- Sleeve on a ball screw's 12 mm journal, one on each side of a bearing pair. It passes the clamping force of a locknut to the inner rings, and a rubber seal rubs on its outside.
- Seal: made for a 16 mm shaft. Its lip runs 3 to 4 mm from the bearing on the front side, 1 to 2 mm on the rear.
- Inner rings: 12 bore, 17.1 outside.
- Rear side: the bearing housing's face lies 5.5 behind the bearing, and the locknut must not touch it.
- Front side: the screw's 16 mm shoulder can be turned wherever the sleeve ends.
- Speed 3,000 rpm; thrust up to 2 kN, plus the clamping.
- One part for both places, 2,400 a year.

At 3,000 rpm the lip rubs at 2.5 m/s (π × 0.016 × 50), which would wear a groove in soft steel. So the sleeve is C45, turned from bar, hardened, then ground where the seal runs and on both end faces, which must be parallel: one bears on the inner ring, the other on the screw's shoulder or the locknut. An out-of-square face at either end would bend the screw as the locknut is tightened.

The outside is 16 for the seal, which also stays inside the 17.1 inner ring and can't touch the outer one. The bore is 12.04, so it slips over the journal.

A length of 7 holds the locknut 1.5 clear of the housing and covers both lip positions, so one part serves both sides.

All edges have 0.3 chamfers, which spare the lip during fitting. The end faces that remain measure about 61 mm², so 2 kN of thrust adds 33 MPa.

CAD program (FreeCAD, mm):

```python
"""Spacer."""

import FreeCAD as App
import Part
from FreeCAD import Vector

SCREW_D = 16
JOURNAL_D = 12
SPACER_L, SPACER_PLAY, SPACER_EDGE = 7, 0.04, 0.3


def turned(profile):
    """A solid of revolution from points (radius, place along the axis)."""
    points = [Vector(r, 0, z) for r, z in profile]
    face = Part.Face(Part.makePolygon(points + points[:1]))
    return face.revolve(Vector(0, 0, 0), Vector(0, 0, 1), 360)


def ring(bore, outside, length, inner_edge=0, outer_edge=0):
    """A ring on z = 0 with chamfered edges."""
    r0, r1 = bore / 2, outside / 2
    points = [(r0, inner_edge), (r0 + inner_edge, 0), (r1 - outer_edge, 0), (r1, outer_edge)]
    return turned(list(dict.fromkeys(points + [(r, length - z) for r, z in reversed(points)])))


spacer = ring(JOURNAL_D + SPACER_PLAY, SCREW_D, SPACER_L, SPACER_EDGE, SPACER_EDGE)

result = spacer
Part.show(result)
```
